The left half of a robot's floor brush is a soft bladed cover on a stiff core. The core is held at its outer end only and is pulled off by hand for cleaning. Datum: the roller's axis, z = 0 at its outer end, pointing inward.

- Length 71 mm. The cover is moulded on the core and is 29 mm across under its blades.
- Drive: a hexagonal taper enters from z = 0 to 10.3, corners on a radius of 3.8 at its root, narrowing by 0.6 degrees a side.
- The taper ends in a steel stud head 5.8 across and 1 high, and a magnet of 6 x 2 in the core must hold on to it.
- Torque 0.05 N m; 0.17 if this half jams. About 1,300 rpm.
- Annual need: 300,000.

Held at one end and spun at 1,300 rpm, the core should be light and even, so I make it a hollow ABS shell with a 2.4 mm wall. It tapers from 23.4 mm at the free end to 21.9 at the drive end, and the hollow tapers with it. The inner core of the mould therefore draws out through the open free end and the wall stays constant.

At the drive end a 2.2 mm floor carries an 11 mm boss with the hexagonal socket, only 0.03 mm larger all round than the taper. The magnet stops on the stud head before the taper can wedge, so this play stays, and the free end can move by about 0.35 mm to either side. In a jam each flat is pressed near one corner, at a lever of half its width, 1.9 mm: about 170 / (6 x 1.9) = 15 N. Even on a band only 0.5 mm wide along the taper that is 3 MPa, which ABS takes.

The magnet is glued in a seat at the socket's bottom, where it meets the stud head and draws the roller home. Behind it 1.8 mm of plastic closes the boss.

The model, in build123d:

```python
"""Left roller core. Here z points outward, against the brief's, and the outer end lies at z = -4.5."""

import math
from build123d import *

DRAFT = 0.6
THIN = 1.8
MAGNET_SEAT = 6.1  # for a glued magnet of 6 x 2
ROLLER_L = 71
DRIVES, DRIVE_END = {1: (6, 3.8), -1: (5, 3.9)}, -14.8  # corners and their radius: a hexagon for the left roller, a pentagon for the right


def polar(r, angle, about=(0, 0)):
    return about[0] + r * math.cos(math.radians(angle)), about[1] + r * math.sin(math.radians(angle))


def discs(d, *spots):
    with BuildSketch() as s, Locations(*(spots or [(0, 0)])):
        Circle(d / 2)
    return s.sketch


def outline(*points, r=0):
    area = sum(a[0] * b[1] - a[1] * b[0] for a, b in zip(points, points[1:] + points[:1]))
    with BuildSketch() as s:
        Polygon(*(points if area > 0 else points[::-1]), align=None)
        if r:
            fillet(s.vertices(), r)
    return s.sketch


def prism(sketch, z0, z1, draft=DRAFT):
    """The sketch at z0, drawn out to z1 and narrowing by the draft."""
    solids = []
    for face in sketch.faces():
        solid = Solid.extrude(face.translate((0, 0, z0)), (0, 0, z1 - z0))
        if draft:
            solid = solid.draft([f for f in solid.faces() if abs(f.normal_at().Z) < 0.5], Plane((0, 0, z0), z_dir=(0, 0, z1 - z0)), draft)
        solids.append(solid)
    return solids[0] if len(solids) == 1 else Part(solids)


def pad(sketch, z0, z1, draft=DRAFT):
    add(prism(sketch, z0, z1, draft))


def pocket(sketch, z0, z1, draft=DRAFT):
    add(prism(sketch, z0, z1, draft), mode=Mode.SUBTRACT)


def bore(d, spots, z0, z1):
    pocket(discs(d, *spots), z0, z1, DRAFT if abs(z1 - z0) > 8 else 0)


def cut(*solids):
    add([s for solid in solids for s in solid.solids()], mode=Mode.SUBTRACT)


def lead_in(d, spots, z, way, size=0.4):
    """A chamfer at the mouth z of holes that run that way."""
    cut(*(Solid.make_cone(d / 2 + size, d / 2 - 0.2, size + 0.2, Plane((*spot, z), z_dir=(0, 0, way))) for spot in spots))


STUD_HEAD = (5.8, 1)
ROLLER_MAGNET_Z = DRIVE_END - STUD_HEAD[1] - 2


def roller_drive(side, grow=0):
    """The taper that drives a roller; the magnet draws the roller home on it."""
    corners, r = DRIVES[side]
    return outline(*(polar(r + grow, 360 * k / corners) for k in range(corners)))


def roller_cone():
    return prism(discs(23.4), -4.5 - ROLLER_L, -4.5)


side = 1

with BuildPart() as p:
    add(roller_cone())
    pocket(discs(18.6), -4.5 - ROLLER_L, -6.7)
    pad(discs(11), -6.7, ROLLER_MAGNET_Z - THIN)
    pocket(roller_drive(side, 0.03), -4.5, ROLLER_MAGNET_Z + 2)
    lead_in(2 * DRIVES[side][1], [(0, 0)], -4.5, -1, 0.3)
    bore(MAGNET_SEAT, [(0, 0)], ROLLER_MAGNET_Z + 2, ROLLER_MAGNET_Z)

result = p.part
```
